- Connects two AAA cells in series at the front end of a toy's cell box.
- Datum: the top inner edge of the box's end wall. The wall is plastic, 1.2 mm thick at its top and drafted 0.5° on each face, and open above, and the box is 23 mm wide inside.
- The cells' axes lie 5.9 mm either side of the middle and 7 mm below the datum.
- One cell touches with its plus button, 3.7 mm across. The other presses through a 5.5 mm coil spring, which is soldered to this part before it goes in.
- Each cell pushes with about 3 N.
- Current is 0.15 A in use and 0.63 A when the motor is jammed.
- It drops in from above by hand, without tools, and must stay when the cells are taken out.
- Yearly need: 100,000.

The end wall already backs the cells' push, so the contact only has to cover it and hold on. A strip folded over the wall does both, and it goes in from above.

It is stamped from 0.3 mm brass, which conducts and springs, and nickel plated. At 19.8 mm wide it reaches 4 mm past each cell's axis and still leaves 1.6 mm to each side of the box. The inner leg is 11.5 mm deep, 4.5 mm below the axes, so the whole spring and button land on metal.

The outer leg is 5.5 mm long and bent 1° past square. Its end is then 1.1 mm from the inner leg, where the draft has brought the wall to 1.3 mm, so the clip is sprung open by 0.2 mm and grips when the cells are out. The lower corners are rounded by 1 mm.

The model, in build123d:

```python
"""Bridge contact."""

import math
from build123d import *

SIDE = Plane.YZ
DRAFT = 1.0
CELL_X = 5.9
BOX_T = 1.2
STRIP_T, STRIP_R, CLIP_W, CLIP_L, CLIP_CORNER = 0.3, 0.3, 8, 11.5, 1
BRIDGE_W, TAG_L, TAG_HOLE_D, TAG_HOLE_AT = CLIP_W + 2 * CELL_X, 5.5, 1.4, 2
TAG_SET = 1  # the tag is bent so far past square, and grips the wall


def lean(high, angle=DRAFT):
    return high * math.tan(math.radians(angle))


def sketch(outline, plane=SIDE):
    """A face on the plane, from straight edges and corner arcs."""
    spots, runs = [Vector(p[0], p[1]) for p in outline], []
    for k, spot in enumerate(spots):
        a, b = (spots[k - 1] - spot).normalized(), (spots[(k + 1) % len(spots)] - spot).normalized()
        radius, half = outline[k][2] if len(outline[k]) > 2 else 0, math.radians(a.get_angle(b)) / 2
        reach = radius / math.tan(half)
        runs.append([spot + a * reach, spot + (a + b).normalized() * (radius / math.sin(half) - radius), spot + b * reach] if radius else [spot])
    with BuildSketch(plane) as face:
        with BuildLine():
            arcs = [ThreePointArc(*run, mode=Mode.PRIVATE) for run in runs if len(run) > 1]
            add(arcs + [Line(run[-1], after[0], mode=Mode.PRIVATE) for run, after in zip(runs, runs[1:] + runs[:1])])
        make_face()
    return face.sketch


def prism(outline, base, top, plane=SIDE, mode=Mode.ADD):
    extrude(sketch(outline, plane.offset(base)), top - base, dir=plane.z_dir, mode=mode)


width = BRIDGE_W

t, r, top = STRIP_T, STRIP_R, STRIP_R + STRIP_T
with BuildPart() as clip:
    outer = [(-t, -CLIP_L), (-t, top, top), (BOX_T + t + lean(top, TAG_SET), top, top), (BOX_T + t - lean(TAG_L, TAG_SET), -TAG_L)]
    inner = [(BOX_T - lean(TAG_L, TAG_SET), -TAG_L), (BOX_T + lean(r, TAG_SET), r, r), (0, r, r), (0, -CLIP_L)]
    prism([*outer, *inner], -width / 2, width / 2)
    fillet([e for e in clip.edges().filter_by(Axis.Y) if e.center().Z < -1], CLIP_CORNER)
    with Locations(Location((0, BOX_T + t / 2, TAG_HOLE_AT - TAG_L), (90, 0, 0))):
        Cylinder(TAG_HOLE_D / 2, 3 * t, mode=Mode.SUBTRACT)  # stays empty: no lead is joined to this part

result = clip.part
```
